This part drives a cloth-covered mopping pad from a gearmotor's shaft. Its datum is the underside of the pad's 1.5 mm backing disc, which has an 11.4 mm bore and three holes on a 10.5 mm radius for 2.9 x 9.5 mm thread-forming screws. The 6 mm shaft comes from above; its end, chamfered 0.5 mm, stops 8 mm above the datum, and an M3 cross hole at 17 mm takes a 10 mm screw. A retaining clip on the motor starts 27.8 mm up. Below the disc, a sponge ring with a 68 mm bore is 16 mm deep, and nothing hard may come within 5 mm of its lower face. Expect 0.33 N m when the pad is stopped by hand, 2.8 N of weight, and a wet cloth tied round the part. Make 1,000 a year.

Wet cloth rules out bare steel, and acetal turns cleanly and takes thread-forming screws. An 11 mm stem centres the disc, and a 28 mm flange beneath it takes the screws. The flange is 8 mm thick, the full length of screw that comes through the disc, and leaves 8 mm of sponge below it.

The 6.1 mm bore is blind. The shaft's chamfered end stands in the cone left by the drill, so weight doesn't hang on the cross screw. That screw passes through a 3.4 mm hole and reaches 1.45 mm into the far wall. Stopping the pad loads each wall with about 0.33 / 0.008 = 41 N, or some 10 MPa on the far one, which acetal bears.

The stem stands 26 mm high and stays 1.8 mm below the clip. Stem, flange face and bore are turned in one chucking, so the disc runs true; a jig places the cross hole and the 2.3 mm pilots.

The part in CadQuery (millimetres):

```python
"""Pad hub. z = 0 is the flange's face under the disc; the shaft's end stops in the cone of the bore, and the cross screw drives."""

from math import radians, tan
import cadquery as cq

SHAFT_D, SHAFT_END, SHAFT_CHAMFER, CROSS_HOLE = 6, -32, 0.5, -23  # shaft with an M3 cross hole; heights are from the face that the motor stands on
PAD_DROP = 57  # from the face that the motor stands on down to the cloth's underside
CLOTH_T = 1
FOAM_T, FOAM_LAYERS = 8, 2  # two self-adhesive layers, as the die cuts 12 mm at most
DISC_Z = CLOTH_T + FOAM_LAYERS * FOAM_T
HUB_D, HUB_H, HUB_BORE, HUB_HOLE, HUB_CHAMFER, HUB_ROOT = 11, 26, 6.1, 3.4, 0.5, 0.2
FLANGE_D, FLANGE_T = 28, 8  # under the disc, inside the sponge ring
DISC_SCREWS, DISC_SCREW_R, DISC_SCREW_START, PILOT = 3, 10.5, 60, 2.3
DRILL_POINT = tan(radians(90 - 118 / 2))
BORE_TIP = PAD_DROP + SHAFT_END - DISC_Z - (SHAFT_D / 2 - SHAFT_CHAMFER) * DRILL_POINT
HUB_SCREW_Z = PAD_DROP + CROSS_HOLE - DISC_Z

r, bore = HUB_D / 2, HUB_BORE / 2
hub = (
    cq.Workplane("XZ")
    .moveTo(0, -FLANGE_T)
    .lineTo(FLANGE_D / 2, -FLANGE_T)
    .lineTo(FLANGE_D / 2, -HUB_CHAMFER)
    .lineTo(FLANGE_D / 2 - HUB_CHAMFER, 0)
    .lineTo(r + HUB_ROOT, 0)
    .tangentArcPoint((r, HUB_ROOT), relative=False)
    .lineTo(r, HUB_H - HUB_CHAMFER)
    .lineTo(r - HUB_CHAMFER, HUB_H)
    .lineTo(bore + HUB_CHAMFER, HUB_H)
    .lineTo(bore, HUB_H - HUB_CHAMFER)
    .lineTo(bore, BORE_TIP + bore * DRILL_POINT)
    .lineTo(0, BORE_TIP)
    .close()
    .revolve(360, (0, 0), (0, 1))
)
disc_screws = (
    cq.Workplane("XY")
    .polarArray(DISC_SCREW_R, DISC_SCREW_START, 360, DISC_SCREWS)
    .circle(PILOT / 2)
    .extrude(-FLANGE_T)
)
cross_screw = cq.Workplane("YZ").center(0, HUB_SCREW_Z).circle(HUB_HOLE / 2).extrude(HUB_D, both=True)

result = hub.cut(disc_screws).cut(cross_screw)
```
